Clear cover over the LEDs of a drone's lamp beam. Datum: middle of the beam's flat lamp face; x along it, depth downward.
- Beam: aluminium, 36 mm wide, up to 85 °C. M2 threads at x = ±30.5, ±74.5 and ±118.5, y = ±13.2, and at (±162.4, 0).
- LED boards cover x = ±1 to ±146, y = ±15. Their surface is 1 mm down, and the lenses reach 3 mm down. The twelve side screws should also press the boards to the beam.
- Leg sockets at the ends leave 337.6 mm between them.
- Splashing water must stay out, from -20 to +50 °C. The air inside warms and cools with the lamps.
- Light leaves downward and to the sides.
- 1,000 a year.

Plastic on hot aluminium is the problem: polycarbonate outgrows the beam by about 0.3 % at 85 °C, or 0.5 mm at the end screws. So the cover floats. Each screw clamps a flanged metal sleeve that stands on the board or beam, and the cover lies under the flange. The four innermost holes are round and locate it; the others are slots that grow longer toward the ends.

The sleeves press the boards down and fix the squeeze of a gasket, 1.5 mm free and 1.2 mm fitted, which is stretched round a lip inside the rim.

The gasket alone does not keep splashes out: all fourteen screw holes lie inside the gasket, and the flanges only rest on the plastic. At 85 °C the end slots even reach past them: 2.55 mm of half length and 0.5 mm of growth make 3.05 mm, against a flange radius of 2.8 mm, which leaves a gap of 0.25 mm. So once the screws are tight, each recess is filled flush with soft neutral-cure silicone, over flange and screw head. It is of the alkoxy type, for the oxime type can crack polycarbonate. It seals the hole and still lets the cover slide: at the end screws 1.7 mm of it lies between the 3.8 mm head and the recess's end, and 0.5 mm of growth strains that by 30 %. Beside the flange only 0.8 mm is left, strained by 60 %; should it part there, the silicone beside the head, about 3 mm deep, still seals. To open the lamp, one picks it out.

Polycarbonate is clear and stands the heat. The cover is moulded as a shallow tray, 336 × 35.6 mm, reaching 8.5 mm below the lamp face, with a 1.5 mm floor, 2.5 mm sides and small ribs along them. The twelve side bosses end 4 mm below the lamp face, clear of the lenses. A 2.5 mm hole under a vent membrane lets the air breathe.

The model, in CadQuery:

```python
"""Lamp cover."""

import math
import cadquery as cq

SIDES = (1, -1)
DRAFT = 1
BEAM_HALF = 18
COVER_END, COVER_R, COVER_DEPTH, COVER_WALL, COVER_SIDE = 168, 12, 8.5, 1.5, 2.5
LAMP_SCREW_X, LAMP_SCREW_Y, COVER_END_SCREW = (30.5, 74.5, 118.5), 13.2, 162.4
LAMP_SCREWS = [(a * x, b * LAMP_SCREW_Y) for x in LAMP_SCREW_X for a in SIDES for b in SIDES]
LAMP_T = 0.8
FILM_T = 0.2


def tan(degrees):
    return math.tan(math.radians(degrees))


def plan(length, width, r, z, inset=0, at=(0, 0)):
    """The outline at height z, with every edge moved in by inset."""
    x, y = length / 2 - inset, width / 2 - inset
    plane = cq.Workplane("XY", origin=(*at, z))
    if not r:
        return plane.rect(2 * x, 2 * y).val()
    r -= inset
    return (
        plane.moveTo(r - x, -y)
        .lineTo(x - r, -y)
        .tangentArcPoint((x, r - y), relative=False)
        .lineTo(x, y - r)
        .tangentArcPoint((x - r, y), relative=False)
        .lineTo(r - x, y)
        .tangentArcPoint((-x, y - r), relative=False)
        .lineTo(-x, r - y)
        .tangentArcPoint((r - x, -y), relative=False)
        .close()
        .val()
    )


def walls(length, width, r, z0, z1, inset=0, draft=0, at=(0, 0)):
    """A prism on an outline; it narrows from z0 toward z1."""
    end_inset = inset + abs(z1 - z0) * tan(draft)
    wires = [plan(length, width, r, z0, inset, at), plan(length, width, r, z1, end_inset, at)]
    return cq.Workplane(obj=cq.Solid.makeLoft(wires, True))


def rod(d, z0, z1, at=(0, 0), draft=0):
    """A round boss or hole; it narrows from the first z toward the second."""
    height, base, axis = abs(z1 - z0), cq.Vector(*at, z0), cq.Vector(0, 0, z1 - z0)
    if draft:
        solid = cq.Solid.makeCone(d / 2, d / 2 - height * tan(draft), height, base, axis)
    else:
        solid = cq.Solid.makeCylinder(d / 2, height, base, axis)
    return cq.Workplane(obj=solid)


COVER = (2 * COVER_END, 2 * (BEAM_HALF - 0.2), COVER_R)
GASKET_T = 1.2
GASKET_W = 1.6
COVER_LIP_Z = -0.25
COVER_LIMITER, COVER_PLAY, COVER_TRAVEL, COVER_BOSS, COVER_BOSS_T = (3.5, 4.6, 5.6, 0.5), 0.2, 0.004, 8.6, 1.6  # a limiter's body and flange: diameter and length of each
BREATHER = (2.5, 7)  # a hole in the cover and the membrane over it


def lamp_cover_body(wall=0):
    rows = ((-GASKET_T + bool(wall), 0), (-6 + 0.3 * wall, 0.15), (-7.7 + 0.7 * wall, 0.9), (-COVER_DEPTH + wall, 2.7))
    wires = [plan(*COVER, z, k + wall * (1 - 0.25 * k)) for z, k in rows]
    return cq.Workplane(obj=cq.Solid.makeLoft(wires, True))


def cover_screws():
    return LAMP_SCREWS + [(s * COVER_END_SCREW, 0) for s in SIDES]


def cover_seats():
    """Each screw's x and y, and the z of its limiter's flange. Those at the sides stand on the lamp boards and press them to the beam; those at the ends stand on the beam."""
    return [(x, y, -COVER_LIMITER[1] - (FILM_T + LAMP_T) * bool(y)) for x, y in cover_screws()]


def cover_slot(x, y, width, z0, z1, draft):
    """It lies along the beam, and is the longer the further out it stands; the innermost are round, and locate the cover."""
    if abs(x) == LAMP_SCREW_X[0]:
        return rod(width, z0, z1, (x, y), draft)
    length = width + 2 * round(COVER_TRAVEL * abs(x), 1)
    return walls(length, width, width / 2 - 0.05, z0, z1, draft=draft, at=(x, y))


room = lamp_cover_body(COVER_WALL).intersect(walls(*COVER, 0, -COVER_DEPTH, COVER_SIDE, DRAFT))
for x, y, z in cover_seats():
    room = room.cut(cover_slot(x, y, COVER_BOSS, z + COVER_BOSS_T, -COVER_DEPTH, -DRAFT))
for x in (8.5, 52.5, 96.5, 140.5):
    for a in SIDES:
        for b in SIDES:
            room = room.cut(walls(1, 5.5, 0, -GASKET_T - 0.1, -COVER_DEPTH, draft=-DRAFT, at=(a * x, b * 17.25)))

cover = lamp_cover_body().union(walls(*COVER, -GASKET_T, COVER_LIP_Z, GASKET_W))  # the gasket is stretched round this lip
cover = cover.cut(room)
for x, y, z in cover_seats():
    # Soft alkoxy-cure silicone fills the recesses flush, over flange and screw head, and keeps the splashes out.
    cover = cover.cut(cover_slot(x, y, COVER_LIMITER[2] + 2 * COVER_PLAY, z, -COVER_DEPTH - 1, -DRAFT))
    cover = cover.cut(cover_slot(x, y, COVER_LIMITER[0] + 2 * COVER_PLAY, z - 1, 1, -0.6))
cover = cover.cut(rod(BREATHER[0], 0, -COVER_DEPTH))

result = cover
```
